On top of a driverless truck's post sits a plate with a navigation laser. It needs a hood that hides the wiring and carries lamps and a camera. 200 a year, indoors.

Origin: the laser's axis, at the plate's top face. x forward, y left.
- Laser: 76 mm wide, its foot at z 25. The hood must lift off over it.
- The plate has M5 threads at x -5 and 60, y ±90.
- A display box ends at z -211, and the bezel round its rear edge, at x -95 to -68, at z -204.2; the hood comes down close to them.
- The moving mast passes at x 120.
- One lamp on each side, at x -45, z -126, and a camera on the rear, at y 0, z -121. Each has a 22 mm threaded barrel and a nut inside.
- A beacon's 5 mm lead enters on the right at x -125, z -56.

The lamps weigh 110 g each, the camera 180 g.

The hood needs screw posts inside and a clean outside, which one injection moulding in ABS gives. The wall is 3 mm.

At its rim it is 290 x 332 mm. The front stays 7 mm off the moving mast and the rim 8 mm off the display box, but only 1.2 mm off its bezel. That is little, so the bezel is screwed on as low as its holes allow. All walls lean 1°, so the piece leaves a plain two-part mould that parts at the rim. The rear top edge is rounded with 120 mm.

Four bosses, 11 mm across at their ends, hang from the crown and stand on the plate. They put the crown's top at z 24, 1 mm under the laser's foot. The screws press through the bosses, so the crown is not bent. The crown's opening is 84 mm, 4 mm wider all round than the laser.

The holes in the walls lie across the mould's pull and would need slides. At 200 a year they are drilled instead: 23 mm for lamps and camera, 8 mm for the beacon's lead.

The part in build123d (millimetres):

```python
"""Sensor head, drawn in the truck's frame: the brief's origin lies at x -305, y 0, z 2156."""

from functools import cache
from build123d import *

CLEAR = {3: 3.4, 4: 4.5, 5: 5.5, 6: 6.6, 8: 9, 10: 11, 12: 13.5, 16: 17.5}
PANEL_HOLE = 22.5
POST_TOP = 2150
LASER_X = -305
LASER_PLATE_T = 6
HEAD_HALF, HEAD_Z, HEAD_TOP, HEAD_BACK, HEAD_FRONT, HEAD_WALL, HEAD_DRAFT = 166, 1953, 2180, -482, -192, 3, 1  # at its rim
HEAD_SCREWS_X, HEAD_SCREW_Y = (-310, -245), 90
LAMP_AT = (-350, 2030)
BEACON_AT = (-430, -200)
BEACON_LEAD_Z = 2100
HEAD_CAMERA_Z = 2035


def both(v):
    return -v, v


def grid(us, vs):
    return [(u, v) for u in us for v in vs]


def level(z):
    return Plane.XY.offset(z)


def spots(way, height, points):
    """Places on the plane at that height along an axis, facing that way; points give the other two coordinates."""
    k, sign = "xyz".index(way[1]), 1 if way[0] == "+" else -1
    normal, along = [sign * (i == k) for i in range(3)], [(0, sign, 0), (-sign, 0, 0), (1, 0, 0)][k]
    return [Plane((*p[:k], height, *p[k:]), x_dir=along, z_dir=normal).location for p in points]


def outline(*corners):
    """A sketch through corners (u, v), or (u, v, radius) where one is rounded."""
    area = sum(a[0] * b[1] - a[1] * b[0] for a, b in zip(corners, corners[1:] + corners[:1]))
    with BuildSketch() as sketch:
        Polygon(*[c[:2] for c in corners[::1 if area > 0 else -1]], align=None)
        for u, v, r in (c for c in corners if len(c) == 3 and c[2]):
            fillet(sketch.vertices().sort_by_distance((u, v, 0))[0], r)
    return sketch.sketch


def oblong(us, vs, r=0):
    return outline((us[0], vs[0], r), (us[1], vs[0], r), (us[1], vs[1], r), (us[0], vs[1], r))


def disc(d, at=(0, 0)):
    with BuildSketch() as sketch, Locations(at):
        Circle(d / 2)
    return sketch.sketch


def holes(places, d, depth=None):
    with Locations(*places):
        Hole(d / 2, depth)


HEAD_SCREWS = grid(HEAD_SCREWS_X, both(HEAD_SCREW_Y))


def on_head(way, wall, u, z):
    """A place on a drafted wall of the head, square to it."""
    return spots(way, wall, [(u, HEAD_Z)])[0] * Rot(-HEAD_DRAFT, 0, 0) * Pos(0, z - HEAD_Z, 0)


SIDE_LAMPS, HEAD_EYE = [on_head(way, y, *LAMP_AT) for way, y in zip(("-y", "+y"), both(HEAD_HALF))], on_head("-x", HEAD_BACK, 0, HEAD_CAMERA_Z)


def head_form(inset):
    """The head's outside, or with an inset its hollow."""
    with BuildPart() as part:
        extrude(level(HEAD_Z) * oblong((HEAD_BACK + inset, HEAD_FRONT - inset), both(HEAD_HALF - inset)), HEAD_TOP - inset - HEAD_Z, taper=HEAD_DRAFT)
        for end, radius in ((0, 120), (-1, 30)):
            fillet(part.edges().group_by(Axis.Z)[-1].filter_by(Axis.Y).sort_by(Axis.X)[end], radius - inset)
        fillet(part.edges().filter_by(lambda e: abs(e.center().Y) > 1 and e.center().Z > HEAD_Z + 1), 26 - inset)
    return part.part


@cache
def head_moulding():
    foot = POST_TOP + LASER_PLATE_T
    with BuildPart() as part:
        add(head_form(0))
        add(head_form(HEAD_WALL), mode=Mode.SUBTRACT)
        for at in HEAD_SCREWS:
            extrude(level(foot) * disc(11, at), HEAD_TOP - 1 - foot, taper=-HEAD_DRAFT)
            fillet(part.edges(Select.LAST).filter_by_position(Axis.Z, HEAD_TOP - HEAD_WALL - 0.01, HEAD_TOP - HEAD_WALL + 0.01), 1)
            extrude(level(foot) * disc(CLEAR[5] + 1, at), HEAD_TOP - foot, taper=HEAD_DRAFT, mode=Mode.SUBTRACT)
        holes(spots("+z", HEAD_TOP, [(LASER_X, 0)]), 84, 2 * HEAD_WALL)
    return part.part


@cache
def make_sensor_head():
    with BuildPart() as part:
        add(head_moulding())
        holes([on_head("-y", -HEAD_HALF, BEACON_AT[0], BEACON_LEAD_Z)], 8, 2 * HEAD_WALL)
        holes([*SIDE_LAMPS, HEAD_EYE], PANEL_HOLE + 0.5, 2 * HEAD_WALL)
    return part.part


result = make_sensor_head()
```
